Behind the soft tip of a prosthetic finger, a thin metal core must be filled out to the shape of a finger. This part does that on the middle, ring and little fingers: 600 a year. Datum: the middle joint's pivot, x sideways, y to the back, z to the tip.
- The core is 5 mm wide and 4 mm high, centred on the z axis. It starts at a collar 10.2 mm wide at z = 11.5, with root radii of 1.25 mm at its sides.
- The soft tip begins at z = 21.5, 10 mm wide, from y = -5.6 to 4.6.
- A small tongue, 3 mm wide, lies on the core's back as far as z = 14.2.
- Two M1.6 screws with heads 2.5 mm across and 0.9 mm high enter the core along x, at z = 15.4 and 19.2.
- Gripped objects press on it with up to 11 N. It touches gloves and cloth.

The outside has to blend a narrow metal collar into a finger-shaped tip within 10 mm, a shape that is dear to mill and too few to mould. PA12 printing gives it directly.

The section grows from 10.6 x 7.7 mm at the collar to 10 x 10.2 mm at the tip, nearly all of it on the palm side, where the finger needs its pad. That side is over 3 mm thick in its outer half, so 11 N is no concern.

The pocket is 5.4 x 4.4 mm, 0.2 mm larger than the core all round, and it flares at the collar to clear the root radii. A slot 3.4 mm wide in the back lets the sleeve slide over the tongue from the tip's end.

The screws enter from one side only. Their seats lie 4.1 mm from the middle, which leaves 1.4 mm of nylon under the heads and brings them level with the skin, so that nothing snags.

CAD program (build123d, mm):

```python
"""Sleeve."""

import math
from build123d import *

SCREWS = {1.6: (0.35, 1.8, 1.25, 2.9), 2: (0.4, 2.4, 1.6, 4.4), 2.5: (0.45, 2.9, 2.05, 5), 3: (0.5, 3.4, 2.5, 6), 4: (0.7, 4.5, 3.3, 8)}
SMALL_R = 1.25
COLLAR_Z = 11.5
NECK_Y = -2.6
CORE_W, CORE_H, CORE_PLAY = 5, 4, 0.2
SLEEVE_END, SLEEVE_SCREWS_Z, SLEEVE_SINK = 21.5, (15.4, 19.2), 0.9
DEFLECTOR_W = 3
DEFLECTOR_END = 14.2
SLEEVE = [(COLLAR_Z, -5.3, 5.3, -3.4, 4.3, 3.4), (14, -5.2, 5.2, -4.6, 4.5, 3.2), (17, -5.1, 5.1, -5.4, 4.6, 3), (SLEEVE_END, -5, 5, -5.6, 4.6, 2.8)]
TIP_ROOT = SLEEVE[-1]


def rounded(corners, closed=True):
    """Lines and arcs through corners (point, radius)."""
    spans = []
    for k, (p, r) in enumerate(corners):
        if not r:
            spans.append((p, None, p))
            continue
        a, b = (corners[k - 1][0] - p).normalized(), (corners[(k + 1) % len(corners)][0] - p).normalized()
        half = math.radians(a.get_angle(b)) / 2
        spans.append((p + a * (r / math.tan(half)), p + (a + b).normalized() * (r / math.sin(half) - r), p + b * (r / math.tan(half))))
    edges = []
    for k, (start, middle, end) in enumerate(spans):
        if middle is not None:
            edges.append(Edge.make_three_point_arc(start, middle, end))
        following = spans[(k + 1) % len(spans)][0]
        if (closed or k + 1 < len(spans)) and (following - end).length > 1e-5:
            edges.append(Edge.make_line(end, following))
    return Wire(edges)


def outline(corners):
    """A face with the corners (a, b) or (a, b, radius)."""
    turn = sum(p[0] * q[1] - q[0] * p[1] for p, q in zip(corners, corners[1:] + corners[:1]))
    return Face(rounded([(Vector(*c[:2]), c[2] if len(c) > 2 else 0) for c in corners[::1 if turn > 0 else -1]]))


def window(a0, a1, b0, b1, r=0):
    return outline([(a0, b0, r), (a1, b0, r), (a1, b1, r), (a0, b1, r)])


def both_sides(half):
    return half + [(-c[0], *c[1:]) for c in half[::-1]]


def along_x(face, x0, x1, mode=Mode.ADD):
    """Extrudes a face drawn in (y, z)."""
    extrude(Plane.YZ.offset(x0) * face, x1 - x0, dir=(1, 0, 0), mode=mode)


def along_y(face, y0, y1, mode=Mode.ADD):
    """Extrudes a face drawn in (x, z)."""
    extrude(Plane.XZ.offset(-y0) * face, y1 - y0, dir=(0, 1, 0), mode=mode)


def hole(at, way, d, depth, sunk=0):
    """A flat-bottomed or through hole from a point, with a 90 degree mouth of diameter sunk."""
    mouth = [(sunk / 2, 0), (d / 2, (sunk - d) / 2)] if sunk else [(d / 2, 0)]
    shape = Solid.revolve(Plane.XZ * outline([(0, 0), *mouth, (d / 2, depth), (0, depth)]), 360, Axis.Z)
    add(Plane(at, z_dir=way) * shape, mode=Mode.SUBTRACT)


def row_at(rows, z):
    """The row at z, on curves that pass through the given rows without overshooting."""
    rates = [[(v - u) / (b[0] - a[0]) for u, v in zip(a, b)] for a, b in zip(rows, rows[1:])]
    slopes = [rates[0], *([2 * p * q / (p + q) if p * q > 0 else 0 for p, q in zip(a, b)] for a, b in zip(rates, rates[1:])), rates[-1]]
    k = min(max(sum(r[0] <= z for r in rows) - 1, 0), len(rows) - 2)
    h = rows[k + 1][0] - rows[k][0]
    t = (z - rows[k][0]) / h
    return [(1 + 2 * t) * (1 - t) ** 2 * a + t * (1 - t) ** 2 * h * p + t * t * (3 - 2 * t) * b + t * t * (t - 1) * h * q
            for a, b, p, q in zip(rows[k], rows[k + 1], slopes[k], slopes[k + 1])]


def on_row(row, angle, swell=0):
    """The point of a row's outline at an angle from +x toward the palm."""
    z, x0, x1, y0, y1, n = row
    c, s = math.cos(math.radians(angle)), -math.sin(math.radians(angle))
    r = (abs(2 * c / (x1 - x0)) ** n + abs(2 * s / (y1 - y0)) ** n) ** (-1 / n) + swell
    return Vector((x0 + x1) / 2 + r * c, (y0 + y1) / 2 + r * s, z)


def skin(rows, step, count=32, span=None, swell=lambda angle, z: 0):
    """A smooth solid along z through the rows, lofted at even steps. swell gives local bulges and dents."""
    z0, z1 = span or (rows[0][0], rows[-1][0])
    levels, sections = round((z1 - z0) / step), []
    for k in range(levels + 1):
        row = row_at(rows, z0 + (z1 - z0) * k / levels)
        turns = [math.radians(275 - 360 * i / count) for i in range(count)]
        angles = [math.degrees(math.atan2((row[4] - row[3]) * math.sin(t), (row[2] - row[1]) * math.cos(t))) for t in turns]
        points = [on_row(row, a, swell(a, row[0])) for a in angles]
        sections.append(Wire([Edge.make_spline(points, periodic=True, parameters=list(range(count + 1)))]))
    return Solid.make_loft(sections)


FAR = 100
CUT = Mode.SUBTRACT
rows = SLEEVE

with BuildPart() as sleeve:
    add(skin(rows, 1.25, 24))
    if rows[0][0] < COLLAR_Z:  # only for a sleeve that reaches back past the collar; this one starts at it, so nothing is cut here
        along_x(outline([(FAR, COLLAR_Z), (NECK_Y - 0.2, COLLAR_Z), (NECK_Y - 0.2, 9), (-6.6, 5.8), (FAR, 0)]), -FAR, FAR, CUT)
    w, h = CORE_W / 2 + CORE_PLAY, CORE_H / 2 + CORE_PLAY
    along_y(outline(both_sides([(w + SMALL_R, COLLAR_Z - 1), (w + SMALL_R, COLLAR_Z), (w, COLLAR_Z + SMALL_R), (w, FAR)])), -h, h, CUT)
    along_y(window(-DEFLECTOR_W / 2 - CORE_PLAY, DEFLECTOR_W / 2 + CORE_PLAY, 0, DEFLECTOR_END + CORE_PLAY), 0, FAR, CUT)
    for z in SLEEVE_SCREWS_Z:
        hole((0, 0, z), (1, 0, 0), SCREWS[1.6][1], FAR)
        hole((TIP_ROOT[2] - SLEEVE_SINK, 0, z), (1, 0, 0), SCREWS[1.6][3], FAR)

result = sleeve.part
```
